Needed: 100,000 a year of the rear half of a toy robot's left shoulder, a hollow ball about 40 mm high that turns on the torso and grips the upper arm. Datum: x outward along the shoulder axis from the ball's inner face, y up, seam at z 0 (mm).

- Torso: half bearings of 11.2 bore from x -2.6 to -0.3, and of 5.2 bore from -8.7 to -7.5. Its flat round face at x -0.3 is 31 across.
- A ratchet wheel, 2.3 thick, sits between them on a square of 8.1 across corners and must turn with the ball.
- Arm: leaves at x 17, y -4.6, pointing 31° below horizontal. Its six-sided neck has long corners at radius 7, on this seam and 35.5° off it (rearward above, forward below), and short ones at 5.5 midway. A flange of 17 on it starts 2.45 inside that point, and the arm's round body, 21.6 across, 0.15 outside it. It must not turn.
- Front half: 4.2 bosses at (12.5, 12.5) and (5.6, -12) end 6 in front of the seam; 2 x 6 tapping screws from behind.
- 67 N at the hand, 84 from the datum's origin.

Two things meet in this shell: a peg that turns in the torso and a socket that must not turn on the arm. Both are split by the seam, so closing the ball traps the arm, and closing the torso traps the peg. It is moulded in ABS with 1.3 mm walls and no slides.

The peg has an 11 mm journal, then a 16 mm flange, a square of 8 across corners for the wheel, and a 5 mm tip in the second bearing. Alone it would fail: 67 x 84 / 116 = 49 MPa at its hollow root, against 45 for ABS. So the ball's inner wall is 2.3 mm thick beside the peg and below it, and bears on the torso's round face.

The wall that holds the arm is also 2.3 mm. Its six-sided hole has a corner on the seam, so each half releases from the mould.

The screw tubes reach 6.8 mm past the seam to meet the front's bosses, and a web ties the lower one to both walls. Fully round, the lower tube's end would run 0.1 mm into the front half's inner wall, whose inner side draft has brought to x 2.5 there. So that tube has a flat 0.3 mm deep on its side toward the torso, from the seam to its end. It clears the wall by 0.2 mm and leaves 0.7 mm of tube beside the screw's head.

CAD program (FreeCAD, mm):

```python
"""Left shoulder back."""

import math
import FreeCAD as App
import Part
from FreeCAD import Vector

WALL = 1.5  # face, flanges, floors and bearing walls
SHELL = 1.3  # wall of the body and limb shells
RIB = 1.2
DRAFT = 1  # degrees on faces along the pull
CORE_DRAFT = 0.6  # degrees on bosses and ribs
SKIN_DRAFT = 1.5  # degrees at the rim of a sculpted shell
FACE_DRAFT = 2  # degrees of cone on the shoulders of pegs that lie in the parting
SKIRT = 0.5  # bodies run this far past the parting
TALL = 26  # higher than any shell
PLAY = 0.2  # running clearance
CLEAR_D = 2.2
BOSS_D, TUBE_D, WELL_D, SOCKET_DEPTH = 4.2, 6.4, 4.4, 0.8
FACE_TILT = 31
ARM_TWIST = 35.5
BALL_SEAT = (17, -4.6)  # where the arm leaves the ball


def dome(row, depth):
    """Rows that close a body over `depth` beyond `row`, in rising order."""
    y, x0, x1, high, n = row
    mid, half = (x0 + x1) / 2, (x1 - x0) / 2
    rows = [(y + depth * math.sqrt(1 - f * f), mid - half * f, mid + half * f, high * f, n) for f in (0.8, 0.6, 0.4, 0.2)]
    return rows if depth > 0 else rows[::-1]


PEG_D, PEG_FLANGE_D, PEG_SQUARE, PEG_TIP_D, PEG_BORE_D = 11, 16, 8, 5, 2.6  # the square across corners
PEG_WALL, PEG_PAD_HALF_W = 2.3, 8.5  # the walls of ball and torso are thicker round the peg
PEG_STEPS = (2.8, 4.8, 7.3, 8.8)  # ends of journal, flange, square and tip from the ball's face


def ball_face(y):
    """X of the ball's slanted outer face."""
    return BALL_SEAT[0] + (y - BALL_SEAT[1]) * math.tan(math.radians(FACE_TILT))


# y, x0, x1, height, fullness
BALL_ROWS = ((-18, 1.1, 8.9, 9.7, 2.4), (-14, 0, ball_face(-14), 14.7, 2.8), (-8, 0, ball_face(-8), 18.6, 3.1), (0, 0, ball_face(0), 20.2, 3.2),
             (5, 0, ball_face(5), 19.6, 3.1), (9.5, 0, 23.9, 18, 2.9), (14.5, 0.1, 22, 14.6, 2.7), (18.4, 1.8, 19.4, 9.8, 2.4), (20.3, 5.6, 16.4, 5.4, 2.2), (21, 9.4, 13.4, 1.8, 2))
BALL = (*dome(BALL_ROWS[0], -2.4), *BALL_ROWS)
PAD, PAD_H = ((5.9, 25), (5.7, 11.6), (8.3, 6.8), (14.6, 6.8), (19.6, 13.4), (20.2, 25)), 1.2
BALL_SCREWS = ((12.5, 12.5, 6), (5.6, -12, 6))  # x, y, distance from the seam to the boss's end; the second is the lower one
TUBE_FLAT = 0.3  # depth of the flat on the lower tube
ROOT_D = 21.6
ROOT_WALL = 2.3
ROOT_KEY_R = (7, 5.5)


def slope(degrees):
    return math.tan(math.radians(degrees))


def place(values, value):
    """Index of the first of the rising values that is greater than `value`."""
    return sum(v <= value for v in values)


def spline(points, start, end):
    """A cubic spline through points at whole parameters, with the given derivatives at its ends."""
    poles = [points[0], points[0] + start / 3, *points[1:-1], points[-1] - end / 3, points[-1]]
    last = len(points) - 1
    for _ in range(40):  # each round brings the poles closer by a factor of four or so
        for i in range(2, last + 1):
            before, after = 1.5 if i == 2 else 1, 1.5 if i == last else 1
            poles[i] = (points[i - 1] * 6 - poles[i - 1] * before - poles[i + 1] * after) / (6 - before - after)
    curve = Part.BSplineCurve()
    curve.buildFromPolesMultsKnots(poles, [4] + [1] * (last - 1) + [4], [float(k) for k in range(last + 1)], False, 3)
    return curve.toShape()


def section(y, x0, x1, high, n, lean, shear, skirt):
    """A superelliptic arch from rim to rim, which runs on under the parting. shear drafts an end face."""
    mid, half = (x0 + x1) / 2, (x1 - x0) / 2
    lean = min(lean, 0.5 * half / high)
    fine = [(half + lean * skirt, -skirt)]
    for k in range(201):
        c, s = math.cos(k * math.pi / 200), math.sin(k * math.pi / 200)
        c, z = math.copysign(abs(c) ** (2 / n), c), high * abs(s) ** (2 / n)
        fine.append(((half - lean * z) * c, z))
    fine.append((-half - lean * skirt, -skirt))
    run = [0]
    for p, q in zip(fine, fine[1:]):
        run.append(run[-1] + math.dist(p, q))
    points = []
    for k in range(17):
        i = min(place(run, run[-1] * k / 16), len(run) - 1)
        t = (run[-1] * k / 16 - run[i - 1]) / (run[i] - run[i - 1])
        u, z = (p + (q - p) * t for p, q in zip(fine[i - 1], fine[i]))
        points.append(Vector(mid + u, y + shear * z, z))
    start, end = (Vector(-lean, shear * way, way).normalize() * (run[-1] / 16) for way in (1, -1))
    return Part.Wire([spline(points, start, end), Part.makeLine(points[-1], points[0])])


def even(rows, step):
    """Rows at even steps, on curves through the given ones that never overshoot them."""
    steps = [math.hypot(b[0] - a[0], max(abs(v - u) for u, v in zip(a[1:4], b[1:4]))) for a, b in zip(rows, rows[1:])]
    rates = [[(v - u) / h for u, v in zip(a, b)] for a, b, h in zip(rows, rows[1:], steps)]
    slopes = [rates[0], *([2 * p * q / (p + q) if p * q > 0 else 0 for p, q in zip(a, b)] for a, b in zip(rates, rates[1:])), rates[-1]]
    out, count = [], max(round(sum(steps) / step), 8)
    for i in range(count + 1):
        s, k = i * sum(steps) / count, 0
        while k < len(steps) - 1 and s > steps[k]:
            s, k = s - steps[k], k + 1
        t, h = s / steps[k], steps[k]
        out.append(tuple((1 + 2 * t) * (1 - t) ** 2 * a + t * (1 - t) ** 2 * h * p + t * t * (3 - 2 * t) * b + t * t * (t - 1) * h * q for a, b, p, q in zip(rows[k], rows[k + 1], slopes[k], slopes[k + 1])))
    return out


def inset(rows, wall):
    """The rows of the surface that lies `wall` inside (outside, if negative): a ball rolled along both rims and the crown."""
    fine = even(rows, 0.3)
    ys, pick = [r[0] for r in fine], min if wall > 0 else max
    y0, y1 = (end[0] + way * wall * (1 if wall > 0 else 0.98 * (end[3] < 3.5)) for end, way in ((fine[0], 1), (fine[-1], -1)))

    def at(y):
        i = min(max(place(ys, y), 1), len(ys) - 1)
        t = min(max((y - ys[i - 1]) / (ys[i] - ys[i - 1]), 0), 1)
        return [p + (q - p) * t for p, q in zip(fine[i - 1], fine[i])]

    out = []
    for k in range(61):
        y = y0 + (y1 - y0) * (1 - math.cos(k * math.pi / 60)) / 2
        ball = [(y + wall * math.sin(math.radians(a)), wall * math.cos(math.radians(a))) for a in range(-90, 91, 3)]
        near = [(at(v), d) for v, d in ball if ys[0] - 1e-6 <= v <= ys[-1] + 1e-6]
        row = (y, -pick(-r[1] - d for r, d in near), pick(r[2] - d for r, d in near), pick(r[3] - d for r, d in near), *at(y)[4:])
        if row[2] - row[1] > 2 and row[3] > 1:
            out.append(row)
    return out


def lofted(rows, skirt):
    """A solid through arches, with draft on its rim and on both ends."""
    wires = []
    for k, row in enumerate(rows):
        p, q = rows[max(k - 1, 0)], rows[min(k + 1, len(rows) - 1)]
        ahead = math.dist((p[0], (p[1] + p[2]) / 2), (q[0], (q[1] + q[2]) / 2))
        steep = min(max(math.dist((p[0], p[1]), (q[0], q[1])), math.dist((p[0], p[2]), (q[0], q[2])), ahead) / ahead, 4)
        wires.append(section(*row, slope(SKIN_DRAFT) * steep, slope(DRAFT) * (1 - 2 * k / (len(rows) - 1)), skirt))
    return Part.makeLoft(wires, True, False, False, 8)


def body(rows, wall=0):
    """One half of a sculpted body; with `wall`, the room inside it, or the face of a relief on it."""
    whole = lofted(even(inset(rows, wall) if wall else rows, 2.2), 2 * SKIRT)
    return whole.cut(Part.makeBox(200, 200, 20, Vector(-100, -100, -20 - SKIRT)))


def grown(points, by):
    """A polygon with every side moved outward."""
    way = math.copysign(1, sum(p[0] * q[1] - q[0] * p[1] for p, q in zip(points, (*points[1:], points[0]))))
    out = []
    for before, p, after in zip((points[-1], *points), points, (*points[1:], points[0])):
        before, p, after = Vector(*before, 0), Vector(*p, 0), Vector(*after, 0)
        u, v = (p - before).normalize(), (after - p).normalize()
        corner = p + Vector(u.y + v.y, -u.x - v.x, 0) * (way * by / (1 + u.dot(v)))
        out.append((corner.x, corner.y))
    return tuple(out)


def box(x0, x1, y0, y1):
    return ((x0, y0), (x1, y0), (x1, y1), (x0, y1))


def outline(points, radius=0, z=0):
    """A polygon at height z, its corners rounded as far as its sides allow."""
    points = [Vector(*p, z) for p in points]
    if not radius:
        return Part.makePolygon([*points, points[0]])
    edges, ends = [], []
    for before, p, after in zip((points[-1], *points), points, (*points[1:], points[0])):
        u, v = before - p, after - p
        half = u.getAngle(v) / 2
        leg = min(radius / math.tan(half), 0.45 * u.Length, 0.45 * v.Length)
        u.normalize()
        v.normalize()
        ends.append((p + u * leg, p + (u + v).normalize() * (leg / math.cos(half) - leg * math.tan(half)), p + v * leg))
    for (start, mid, end), after in zip(ends, ends[1:] + ends[:1]):
        edges.append(Part.Arc(start, mid, end).toShape())
        edges.append(Part.makeLine(end, after[0]))
    return Part.Wire(edges)


def prism(points, z0, z1, draft=DRAFT, radius=0):
    """A polygon drawn from z0 to z1 that narrows by `draft` on the way (widens, if negative)."""
    return Part.makeLoft([outline(points, radius, z0), outline(grown(points, -abs(z1 - z0) * slope(draft)), radius, z1)], True, True)


def turned(position, direction, *profile):
    """A body of revolution about an axis from (place along it, diameter) corners. If it lies in the parting, its shoulders are coned for draft."""
    lying = abs(direction.z) < 0.5
    corners = [list(corner) for corner in ((profile[0][0], 0), *profile, (profile[-1][0], 0))]
    for a, b in zip(corners, corners[1:]):
        if lying and a[0] == b[0] and min(a[1], b[1]):
            max(a, b, key=lambda corner: corner[1])[0] += math.copysign(1, profile[-1][0] - profile[0][0]) * (b[1] - a[1]) / 2 * slope(FACE_DRAFT)
        elif lying and a[0] == b[0]:
            min(a, b, key=lambda corner: corner[1])[0] -= math.copysign(1, profile[-1][0] - profile[0][0]) * (b[1] - a[1]) / 2 * slope(FACE_DRAFT)
    out = Vector(0, 0, -1) if lying else Vector(1, 0, 0)
    points = [position + direction * s + out * (d / 2) for s, d in corners]
    return Part.Face(Part.makePolygon([*points, points[0]])).revolve(position, direction, 360)


def relief(rows, high, points, radius=1.2):
    """A raised panel of even height on a sculpted body."""
    return body(rows, -high).common(prism(points, -SKIRT, TALL, CORE_DRAFT, radius))


def behind(rows, high, points, radius=1.2):
    """The room behind a raised panel, which keeps the wall even."""
    return body(rows, round(SHELL - high, 2)).common(prism(grown(points, -SHELL), -SKIRT, TALL, DRAFT, radius))


def parting(z=0):
    """All that lies on the other half's side of the parting plane."""
    return Part.makeBox(140, 170, 30, Vector(-70, -70, z - 30))


def stock(x0, x1, y0, y1):
    """The stock under the parting from which pins, bosses and tubes reach into the other half."""
    return Part.makeBox(x1 - x0, y1 - y0, 12 - SKIRT / 2, Vector(x0, y0, -12))


def tubes(screws):
    """The posts that meet the other half's bosses."""
    posts = []
    for x, y, end in screws:
        height = TALL + end + SOCKET_DEPTH
        posts.append(Part.makeCone(TUBE_D / 2, TUBE_D / 2 + height * slope(CORE_DRAFT), height, Vector(x, y, -end - SOCKET_DEPTH)))
    return posts


def sockets(screws):
    """Each tube takes its boss in a socket with a lead-in, which locates the halves."""
    return [turned(Vector(x, y, -end), Vector(0, 0, -1), (0, BOSS_D + PLAY), (SOCKET_DEPTH - 0.3, BOSS_D + PLAY), (SOCKET_DEPTH + 0.1, BOSS_D + PLAY + 0.4)) for x, y, end in screws]


def wells(screws):
    """Counterbores down the tubes, for the screws' heads."""
    return [turned(Vector(x, y, -end), Vector(0, 0, 1), (-0.1, CLEAR_D), (WALL, CLEAR_D), (WALL, WELL_D), (TALL + 10, WELL_D + 2 * (TALL + 10 - WALL) * slope(CORE_DRAFT))) for x, y, end in screws]


BALL_FACE = App.Placement(Vector(*BALL_SEAT, 0), App.Rotation(Vector(0, 0, 1), -FACE_TILT))  # X points out of the face


def root_key(twist, x0, x1):
    """The six-sided neck of the arm, with a corner on the parting of the arm and one on that of the ball."""
    corners = [(0, ROOT_KEY_R[0]), (twist, ROOT_KEY_R[0]), (twist / 2 + math.copysign(90, twist), ROOT_KEY_R[1])]
    points = [Vector(x0, r * math.cos(math.radians(a + half)), r * math.sin(math.radians(a + half))) for half in (0, 180) for a, r in corners]
    return Part.Face(Part.makePolygon([*points, points[0]])).extrude(Vector(x1 - x0, 0, 0))


def square(diagonal, x0, x1):
    r = diagonal / 2
    points = [Vector(x0, r, 0), Vector(x0, 0, r), Vector(x0, -r, 0), Vector(x0, 0, -r)]
    return Part.Face(Part.makePolygon([*points, points[0]])).extrude(Vector(x1 - x0, 0, 0))


def ball_skin():
    journal, flange, flats, tip = PEG_STEPS
    skin = body(BALL)
    skin = skin.fuse(relief(BALL, PAD_H, PAD, 5))
    skin = skin.fuse(turned(Vector(0, 0, 0), Vector(1, 0, 0), (-tip, PEG_TIP_D - 0.6), (-tip + 0.3, PEG_TIP_D), (-flange, PEG_TIP_D), (-flange, PEG_FLANGE_D), (-journal, PEG_FLANGE_D), (-journal, PEG_D), (1, PEG_D)))
    skin = skin.fuse(square(PEG_SQUARE, -flats, 0.3 - flange))
    skin = skin.fuse(stock(1, 17, -17, 17))
    return skin.cut(wells(BALL_SCREWS))


def ball_room():
    """The inside of a ball half."""
    room = body(BALL, SHELL).fuse(behind(BALL, PAD_H, PAD, 4))
    room = room.cut(prism(box(-ROOT_WALL, 5, -TALL, ROOT_D / 2), -1, TALL, -CORE_DRAFT).transformed(BALL_FACE.toMatrix()))  # seat of the arm's flange
    room = room.cut(prism(box(0, PEG_WALL, -TALL, PEG_PAD_HALF_W), -1, TALL, -SKIN_DRAFT))  # carries the peg, and bears on the torso under it
    x, y, end = BALL_SCREWS[1]
    web = prism(box(1, ball_face(y), y - RIB, y + RIB), -1, TALL, -CORE_DRAFT)  # ties the lower screw's post to both walls
    room = room.cut(web.cut(Part.makeCylinder((BOSS_D - 1) / 2, TALL + 3, Vector(x, y, -2))))
    room = room.fuse(parting())
    room = room.fuse(root_key(ARM_TWIST, -ROOT_WALL - 1, 1).transformed(BALL_FACE.toMatrix()))
    room = room.fuse(turned(Vector(0, 0, 0), Vector(1, 0, 0), (-PEG_STEPS[3] - 1, PEG_BORE_D), (-PEG_STEPS[0], PEG_BORE_D), (-2, PEG_D - 2 * PEG_WALL), (4, PEG_D - 2 * PEG_WALL)))
    room = room.cut(tubes(BALL_SCREWS))
    room = room.fuse(sockets(BALL_SCREWS))
    return room.fuse(prism(box(0, x - TUBE_D / 2 + TUBE_FLAT, y - TUBE_D, y + TUBE_D), -end - 1, 0, CORE_DRAFT))  # the lower tube's flat, which clears the front half's inner wall


result = ball_skin().cut(ball_room()).removeSplitter().mirror(Vector(0, 0, 0), Vector(0, 0, 1))
Part.show(result)
```
